- Covers a loudspeaker on each side of a robot's head and lets the sound out sideways. The same part serves both sides: 10 a year.
- Datum: middle of its seat in the helmet; x up, y along the head, z outward.
- Seat: a flat-floored oval pocket 105.2 mm high and 81.2 long, with M3 screws coming out through the floor at y = ±30.
- Speaker: 40 mm across and 14 mm deep behind its front, with a 3 mm flange and two 3.4 mm holes, 52 mm apart along x. Its plug reaches 25 mm behind the front at x = -15, where the floor has a 13 mm hole.
- It is handled when the robot is carried, and seen from close by.

The speaker sets the depth. I put its front at z = 17, so that its magnet clears the helmet's floor by 3 mm while the plug passes through the hole. The shell over it reaches z = 33.

Sound from the speaker's front should not leak back into the pod. A ring, 36 mm inside and 42 outside, meets the speaker's edge, and 37 holes of 2.5 mm lead outward from there. Together they open 37 x 4.9 = 180 mm².

The foot is drawn 104 x 80 mm, but the smooth curve through its rows swells it to about 104.5 x 80.3 just above the seat. That leaves about 0.35 mm to the pocket at top and bottom, and 0.45 mm at the sides. Four bosses hold M3 inserts, two for the speaker and two for the helmet's screws, all worked from the back. The front shows no screws, only the sound holes, a notched groove and a raised cap.

With 2.5 mm walls, of which the groove leaves about 1.1 mm, and bosses hanging inside a closed dome, powder-printed PA12 is the simple way at ten a year. It is painted in gloss.

CAD program (CadQuery, mm):

```python
"""Ear pod. z out of the head, x up."""

import math
from itertools import accumulate, pairwise
import cadquery as cq

POD_WALL = 2.5
POD_ROWS = [(-4, 52, -40, 0, 40, 2.4), (9, 52, -40, 0, 40, 2.4), (17, 50, -39, 0, 39, 2.4), (24, 45, -36, 0, 36, 2.4), (28, 38, -31, 0, 31, 2.3), (31, 26, -21, 0, 21, 2.2), (32, 16, -13, 0, 13, 2)]
POD_CAP, POD_CAP_Z = (28, 23), 33  # half axes and height of the raised cap
POD_GROOVE_ROWS = [(16.5, 52, -41, 0, 41, 2.4), (17, 48.5, -37.5, 0, 37.5, 2.4), (21.5, 52, -41, 0, 41, 2.4)]  # a groove round the upper half
POD_NOTCH, POD_NOTCH_W, POD_NOTCH_FLOOR = 31, 3, 32.5  # a notch across it: height, width, and its floor from the middle
INSERT_DEEP = 7.5
INSERT_D = 4
BOSS_D = 9
POD_PITCH, SPEAKER_D, SPEAKER_Z, SPEAKER_PITCH = 60, 40, 17, 52
SIDES, ALL = (1, -1), (-400, 400)

POD_SEATS = [(0, s * POD_PITCH / 2) for s in SIDES]
SPEAKER_SEATS = [(s * SPEAKER_PITCH / 2, 0) for s in SIDES]


def oval(z, half, front, mid, back, n, count=28):
    """Points round one row, from the back by way of +x."""
    points = []
    for k in range(count):
        s, c = math.sin(math.pi * (2 * k + 1) / count), math.cos(math.pi * (2 * k + 1) / count)
        r = (abs(s) ** n + abs(c) ** n) ** (-1 / n)
        points.append(cq.Vector(half * r * s, mid + r * c * (back - mid if c > 0 else mid - front), z))
    return points


def even(rings, count):
    """Rings at even steps, on smooth curves through the given ones."""
    steps = [sum((q - p).Length for p, q in zip(a, b)) / len(a) for a, b in pairwise(rings)]
    rates = [[(q - p) * (1 / h) for p, q in zip(a, b)] for (a, b), h in zip(pairwise(rings), steps)]
    slopes = [rates[0]]
    for (a, b), (h, g) in zip(pairwise(rates), pairwise(steps)):
        slopes.append([(p * g + q * h) * (1 / (g + h)) for p, q in zip(a, b)])
    slopes.append(rates[-1])
    out = []
    for i in range(count):
        s, k = i * sum(steps) / (count - 1), 0
        while k < len(steps) - 1 and s > steps[k]:
            s, k = s - steps[k], k + 1
        t, h = s / steps[k], steps[k]
        out.append([a * ((1 + 2 * t) * (1 - t) ** 2) + p * (t * (1 - t) ** 2 * h) + b * (t * t * (3 - 2 * t)) + q * (t * t * (t - 1) * h)
                    for a, b, p, q in zip(rings[k], rings[k + 1], slopes[k], slopes[k + 1])])
    return out


def lofted(rings, inset=0, count=16):
    """A smooth solid through rings of points; inset moves its skin inward."""
    rings, skin = even(rings, count), []
    for k, ring in enumerate(rings):
        below, above = rings[max(k - 1, 0)], rings[min(k + 1, count - 1)]
        ring = [p - (above[i] - below[i]).cross(ring[(i + 1) % len(ring)] - ring[i - 1]).normalized() * inset for i, p in enumerate(ring)]
        if k in (0, count - 1):
            ring = [cq.Vector(p.x, p.y, sum(q.z for q in ring) / len(ring)) for p in ring]
        skin.append(ring)
    middle = rings[count // 2]
    run = [0, *accumulate((b - a).Length for a, b in pairwise([*middle, middle[0]]))]
    parameters = [s / run[-1] for s in run]
    return cq.Solid.makeLoft([cq.Wire.assembleEdges([cq.Edge.makeSpline(ring, periodic=True, parameters=parameters)]) for ring in skin])


def pod_body(inset=0):
    return cq.Workplane(obj=lofted([oval(*row) for row in POD_ROWS], inset, 10))


def block(x, y, z):
    """A box between three pairs of limits."""
    return cq.Workplane("XY", origin=(min(x), min(y), min(z))).box(*(max(v) - min(v) for v in (x, y, z)), centered=False)


def rods(places, z, d, length):
    """At each place, a cylinder that rises from height z."""
    return cq.Workplane("XY", origin=(0, 0, z)).pushPoints(places).circle(d / 2).extrude(length)


room = (
    pod_body(POD_WALL)
    .cut(rods(POD_SEATS, -5, BOSS_D, 40))
    .cut(rods(SPEAKER_SEATS, SPEAKER_Z, BOSS_D, 20))
    .cut(
        cq.Workplane("XY", origin=(0, 0, SPEAKER_Z))
        .circle(SPEAKER_D / 2 + 1)
        .circle(SPEAKER_D / 2 - 2)
        .extrude(20)
    )
)
for s in SIDES:
    room = room.cut(block((POD_NOTCH - POD_NOTCH_W - 1, POD_NOTCH + POD_NOTCH_W + 1), (s * (POD_NOTCH_FLOOR - 2), s * ALL[1]), ALL))

groove_floor = cq.Solid.makeLoft(
    [cq.Wire.assembleEdges([cq.Edge.makeSpline(oval(*row), periodic=True)]) for row in POD_GROOVE_ROWS], True
)
groove = block((0, ALL[1]), ALL, (POD_GROOVE_ROWS[0][0] + 0.1, POD_GROOVE_ROWS[-1][0] - 0.1)).cut(cq.Workplane(obj=groove_floor))

cap = (
    cq.Workplane("XY", origin=(0, 0, POD_CAP_Z))
    .ellipse(*POD_CAP)
    .extrude(-4)
    .faces(">Z")
    .edges()
    .fillet(1)
)

pod = pod_body().cut(groove)
for s in SIDES:
    pod = pod.cut(block((POD_NOTCH - POD_NOTCH_W / 2, POD_NOTCH + POD_NOTCH_W / 2), (s * POD_NOTCH_FLOOR, s * ALL[1]), (3, POD_CAP_Z)))
pod = pod.union(cap).cut(room).intersect(block(ALL, ALL, (0, ALL[1])))

# sound holes
pod = pod.cut(rods([(0, 0)], SPEAKER_Z, 2.5, POD_CAP_Z))
for ring in (1, 2, 3):
    pod = pod.cut(
        cq.Workplane("XY", origin=(0, 0, SPEAKER_Z))
        .polarArray(5 * ring, 0, 360, 6 * ring)
        .circle(1.25)
        .extrude(POD_CAP_Z)
    )

pod = pod.cut(rods(POD_SEATS, 0, INSERT_D, INSERT_DEEP)).cut(rods(SPEAKER_SEATS, SPEAKER_Z, INSERT_D, INSERT_DEEP))

result = pod
```
